- Purpose: carries the tyre of a throwable robot and comes off by hand. 600 a year.
- Datum: the tyre's middle plane, outward positive, in mm.
- Tyre: glued on a seat 119 across and 37 wide, centred, with its beads held on both sides.
- Axle: a flange 27.5 across at 3 to 5, then an end 18 across with flats 14 apart, from 5 to 17. It carries up to 2.8 N m.
- A hand-turned M6 cap, 24 across, presses on the wheel at 17.5. Fingers must reach round it.
- A fixed bearing housing, 28 across, ends at 2.3 and holds a shaft seal. Grit must be kept from it. From −18.5 inward the housing is 35 across.
- The hull's side stands at −24.5.
- Landing: 2600 N radially with 1300 N sideways at the tread (radius 75).
- Mud, water, −20 to 50 °C.

Six hundred a year justify a mould, and a landing needs stiffness with some give, so the rim is injection moulded in glass-filled nylon, PA6-GF30.

Fourteen spokes join barrel and nave. They are thin, 2.7 mm tapering to 1.9 mm for draft, but 24 to 33 mm deep along the axle, where the side force bends them. One spoke alone has about 52 mm² at its root, so the 2600 N presses it there with some 50 MPa. The side force adds more: with a stiff barrel the lowest spoke takes 1300 / 14 + 2 × 1300 × 75 / (14 × 57) = 337 N of it. Over the 39.5 mm from barrel to skirt that makes 13.3 N m, on a root 23.6 mm deep and about 2.2 mm thick (204 mm³), or 65 MPa. Together that is some 115 MPa, about what moist PA6-GF30 bears at 23 °C and more than it bears at 50 °C. As drawn the spokes are too thin for the landing: before the mould is cut they must grow by 1.4 mm, to 4.1 mm tapering to 3.3 mm, which brings the sum down to some 70 MPa. Near the centre they fall away in a dish that leaves room for fingers round the cap.

The nave has an oblong hole, 18.2 mm with flats 14.2 mm apart, drafted both ways from its middle, and a 27.7 mm pilot for the flange. Inward it grows a skirt of 29 mm bore that laps the 28 mm housing with a 0.5 mm gap, a labyrinth ahead of the seal. Flanges 124 mm across hold the beads, so slides form the seat between them.

The model, in CadQuery:

```python
"""Rim."""

import math

import cadquery as cq

RIM_HALF, RIM_IN, RIM_SEAT, RIM_FLANGE, FLANGE_T = 20.5, 57, 59.5, 62, 2
SPOKES, SPOKE_ROOT, SPOKE_TOP = 14, 2.7, 1.9
SPOKE_BACK, SPOKE_KNEE, SPOKE_CROWN, SPOKE_DISH = -13, 19, (28, 23.5), (21, 22.9)  # inside the dish they fall to the nave, which leaves room for fingers
NAVE_D, NAVE_IN, NAVE_WAIST, NAVE_OUT = 25, 5, 11, 17.5
SKIRT_D, SKIRT_BORE, SKIRT_IN, SKIRT_OUT = 35, 29, -3, 8  # the nave's skirt laps the bearing housing as a labyrinth
HUB_D, HUB_FLATS, HUB_PLAY = 18, 14, 0.2  # oblong end of the axle
HUB_FLANGE_D = 27.5
HUB_FLANGE_T = 2


def turned(points):
    """The half section of a round piece about z, from (diameter, z) corners."""
    return cq.Workplane("XZ").polyline([(d / 2, z) for d, z in points]).close()


def oblong(plane, d, flats):
    r, x = d / 2, flats / 2
    y = math.sqrt(r**2 - x**2)
    return (
        plane.moveTo(x, -y)
        .lineTo(x, y)
        .threePointArc((0, r), (-x, y))
        .lineTo(-x, -y)
        .threePointArc((0, -r), (x, -y))
        .close()
    )


SPOKE_EDGE = [(SPOKE_KNEE, SKIRT_IN), (RIM_IN + 1, SPOKE_BACK)]  # the spokes' inner edge, where the mould parts: radius and z
PILOT_Z = NAVE_IN - HUB_FLANGE_T
NAVE = [(0, NAVE_IN), (HUB_FLANGE_D + HUB_PLAY, NAVE_IN), (HUB_FLANGE_D + HUB_PLAY + 0.05, PILOT_Z), (SKIRT_BORE, PILOT_Z), (SKIRT_BORE + 0.2, SKIRT_IN),
        (SKIRT_D, SKIRT_IN), (SKIRT_D - 0.4, SKIRT_OUT - 2), (NAVE_D + 0.3, SKIRT_OUT + 1), (NAVE_D, NAVE_OUT), (0, NAVE_OUT)]

inner, root, skirt = RIM_HALF - FLANGE_T, NAVE_D / 2 - 1, SKIRT_D / 2 - 1
tip = (RIM_IN + 1, RIM_HALF - 0.5)
top = SPOKE_CROWN[1] + 1
section = (
    cq.Workplane("YZ")
    .polyline([(-SPOKE_ROOT / 2, SPOKE_BACK - 1), (SPOKE_ROOT / 2, SPOKE_BACK - 1), (SPOKE_TOP / 2, top), (-SPOKE_TOP / 2, top)])
    .close()
    .extrude(RIM_FLANGE)
)
spoke = (
    cq.Workplane("XZ")
    .polyline([SPOKE_DISH, (NAVE_D / 2, NAVE_OUT - 0.2), (root, NAVE_OUT - 0.2), (root, NAVE_IN + 1), (skirt, NAVE_IN + 1), (skirt, SKIRT_IN), *SPOKE_EDGE, tip])
    .threePointArc(SPOKE_CROWN, SPOKE_DISH)
    .close()
    .extrude(SPOKE_ROOT, both=True)
    .intersect(section)
)

rim = turned(NAVE).revolve(360, (0, 0, 0), (0, 1, 0))
for i in range(SPOKES):
    rim = rim.union(spoke.rotate((0, 0, 0), (0, 0, 1), (i + 0.5) * 360 / SPOKES))

barrel = [(RIM_IN + 0.2, -RIM_HALF), (RIM_FLANGE, -RIM_HALF), (RIM_FLANGE, -inner - 0.2), (RIM_SEAT, -inner), (RIM_SEAT, inner),
          (RIM_FLANGE, inner + 0.2), (RIM_FLANGE, RIM_HALF), (RIM_IN + 0.4, RIM_HALF), (RIM_IN, SPOKE_BACK)]
rim = rim.union(turned([(2 * r, z) for r, z in barrel]).revolve(360, (0, 0, 0), (0, 1, 0)))

# drafted both ways from its waist
bore = oblong(cq.Workplane("XY", origin=(0, 0, NAVE_WAIST)), HUB_D + HUB_PLAY, HUB_FLATS + HUB_PLAY).extrude(NAVE_OUT - NAVE_WAIST, both=True, taper=-0.6)

result = rim.cut(bore)
```
